The heel of a prosthetic foot needs a tread and a shell that move with the tail of its lower spring, which is about 50 mm wide, ends 42 mm behind the leg's axis and lies 4 mm above the floor. Two M4 countersunk screws go up into the tail, 16.5 mm each side and 22 mm behind the axis; a rubber strut 24 mm wide leans forward from the tail to the upright spring, and at 43.5 mm above the floor its rear face is about 20 mm behind the axis. The heel lands on it with 1,330 N two million times and 2,240 N once, on earth and stones; it must end 50 mm behind the axis, fit a shoe 75 mm wide inside, and be made 1,500 times a year.

TPU stands up to stones and lets the rim give when the spring bends, so tread and shell are one TPU moulding.

The floor is 4 mm thick and lies flat under the tail, which passes the load straight through. Round its edge the tread is bevelled, 11 mm in and 4 mm up, so that the heel rolls onto the ground. The two screw heads sit 0.8 mm inside the tread.

The walls are 2.5 mm measured level, which leaves about 2.3 mm square to the leaning back, and rise to about 75 mm, and the cup is about 67 mm wide. A level shelf inside, 43.5 mm up, has a bay that leaves the strut 1 mm on each side.

The mould's cavity leaves backward and its core forward, and a slide from below forms the screws' seats.

The part in CadQuery (millimetres):

```python
"""Heel cup."""

import math
import cadquery as cq

THROUGH = 60  # a cut this long to each side passes through the whole foot
DRAFT, FLANK_DRAFT = 1, 0.6
HEEL_Y = 50


def slope(y, z, angle):
    """The plane through this place that rises toward the heel by so many degrees."""
    a = math.radians(angle)
    return cq.Plane(origin=(0, y, z), xDir=(1, 0, 0), normal=(0, -math.sin(a), math.cos(a)))


COVER_T, COVER_EDGE_R = 2.5, 0.8
INNER_T = 2  # the screws' seats are cut so far beyond their heads
SCREW_CLEAR = 4.5
TREAD_HEAD_D, TREAD_SUNK = 8.96, 0.8  # the screws' heads, countersunk in the tread
CUP_TOE, CUP_FLOOR_T = -7, 4
CUP_FLOOR = slope(CUP_TOE, CUP_FLOOR_T, FLANK_DRAFT)
CUP_ROWS = [(-2, 33, HEEL_Y), (20, 32.5, 48.5), (38, 31.3, 43), (58, 29.8, 35), (78, 29, 30.5)]
CUP_FRONT, CUP_FOOT_R, CUP_BEVEL = -26, 4.5, 11
CROWN = 4  # the bevel round the tread rises so far
CUP_RIM = [(CUP_TOE, -3), (CUP_TOE, 9, 3), (-19.5, 13, 7), (-23.5, 25, 12), (-4.5, 42, 50), (5.5, 75, 6), (HEEL_Y + 5, 73)]
SHELF_Z, SHELF_FRONT, SHELF_T = 43.5, -2.5, 2.5
SHELF_BAY_Y, SHELF_PLAY = 29, 1  # the shelf embraces the rubber strut
CUP_SCREW_X, CUP_SCREW_Y = 16.5, 22  # beside the rubber strut
STRUT_W = 24


def lean(length, angle=DRAFT):
    return length * math.tan(math.radians(angle))


def trace(corners):
    """A side view's line, with its corners rounded."""
    line = cq.Workplane("YZ", origin=(-THROUGH, 0, 0)).moveTo(*corners[0])
    for before, (y, z, radius), after in zip(corners, corners[1:-1], corners[2:]):
        corner = cq.Vector(y, z)
        back = (cq.Vector(*before[:2]) - corner).normalized()
        ahead = (cq.Vector(*after[:2]) - corner).normalized()
        reach = radius / math.tan(back.getAngle(ahead) / 2)
        start, end = corner + back * reach, corner + ahead * reach
        line = line.lineTo(start.x, start.y).tangentArcPoint((end.x, end.y), relative=False)
    return line.lineTo(*corners[-1])


def border(faces):
    """The edges round a group of faces."""
    edges = [edge for face in faces for edge in face.Edges()]
    return [edge for edge in edges if sum(edge.isSame(other) for other in edges) == 1]


def at_cup_screws(above):
    """Places on the heel cup's screws, so far above its tread."""
    return [CUP_FLOOR.toWorldCoords((side * CUP_SCREW_X, CUP_SCREW_Y - CUP_TOE, above - CUP_FLOOR_T)) for side in (1, -1)]


def countersink(depth):
    """A tread screw's seat, with the top of its head on z = 0, and its hole, which hangs so deep."""
    head, hole = TREAD_HEAD_D / 2, SCREW_CLEAR / 2
    return (
        cq.Workplane("XZ")
        .polyline([(0, INNER_T), (0, -depth), (hole, -depth), (hole, hole - head), (head, 0), (head + lean(INNER_T, 5 * DRAFT), INNER_T)])
        .close()
        .revolve(360, (0, 0, 0), (0, 1, 0))
    )


def cup_form(inset=0):
    """The heel cup as a solid, so far inside its outer face. Its sides and its sole open toward the front."""
    rows = []
    front = CUP_FRONT - inset
    for z, radius, back in CUP_ROWS:
        x = (radius - inset) * math.cos(math.radians(DRAFT))
        y = back - radius + (radius - inset) * math.sin(math.radians(DRAFT))
        mouth = x + lean(y - front)
        row = (
            cq.Workplane("XY", origin=(0, 0, z))
            .moveTo(x, y)
            .threePointArc((0, back - inset), (-x, y))
            .lineTo(-mouth, front)
            .lineTo(mouth, front)
            .close()
        )
        rows.append(row.val())
    above_floor = (
        cq.Workplane(CUP_FLOOR)
        .workplane(offset=0 if inset else -CUP_FLOOR_T)
        .rect(4 * THROUGH, 4 * THROUGH)
        .extrude(2 * THROUGH)
    )
    form = cq.Workplane(obj=cq.Solid.makeLoft(rows)).intersect(above_floor)
    tread = form.faces("<Z")
    foot = tread.edges("not <Y")
    if inset:
        return foot.fillet(CUP_FOOT_R + 2 * (COVER_T - inset))

    # A chamfer's first length lies on the face that comes first in the solid
    edge = foot.val()
    first = next(f for f in form.val().Faces() if any(edge.isSame(e) for e in f.Edges()))
    lengths = (CUP_BEVEL, CROWN) if first.isSame(tread.val()) else (CROWN, CUP_BEVEL)
    crown = cq.selectors.BoxSelector(
        (-THROUGH, -THROUGH, CROWN - 1.5), (THROUGH, THROUGH, CROWN + 1.5), boundingbox=True
    )
    return foot.chamfer(*lengths).edges(crown).fillet(CUP_FOOT_R)


side_view = trace(CUP_RIM).lineTo(CUP_RIM[-1][0], CUP_RIM[0][1]).close().extrude(2 * THROUGH)
cup = cup_form().cut(cup_form(COVER_T)).intersect(side_view)
rim = cup.faces().filter(
    lambda f: f.geomType() != "BSPLINE" and f.Area() < HEEL_Y**2 / 4 and abs(f.normalAt().x) < 0.001
)
cup = cup.newObject(border(rim.vals())).fillet(COVER_EDGE_R)

# The shelf thickens toward the back, and has a bay for the rubber strut
thin = SHELF_T / 2
thick = thin + lean(THROUGH, FLANK_DRAFT)
shelf = (
    cq.Workplane("YZ", origin=(-THROUGH, SHELF_FRONT, SHELF_Z))
    .polyline([(0, -thin), (THROUGH, -thick), (THROUGH, thick), (0, thin)])
    .close()
    .extrude(2 * THROUGH)
    .intersect(cup_form(COVER_T / 3))
)
narrow = STRUT_W / 2 + SHELF_PLAY
wide = narrow + lean(THROUGH)
bay = (
    cq.Workplane("XY", origin=(0, SHELF_BAY_Y, SHELF_Z - SHELF_T))
    .polyline([(-wide, -THROUGH), (wide, -THROUGH), (narrow, 0), (-narrow, 0)])
    .close()
    .extrude(2 * SHELF_T)
    .edges("|Z and >Y")
    .fillet(SHELF_PLAY)
)
cup = cup.union(shelf.cut(bay))

# The screws' seats face the floor
seat = countersink(CUP_FLOOR_T + 1).rotate((0, 0, 0), (1, 0, 0), 180)
for place in at_cup_screws(TREAD_SUNK):
    cup = cup.cut(seat.translate(place))

result = cup
```
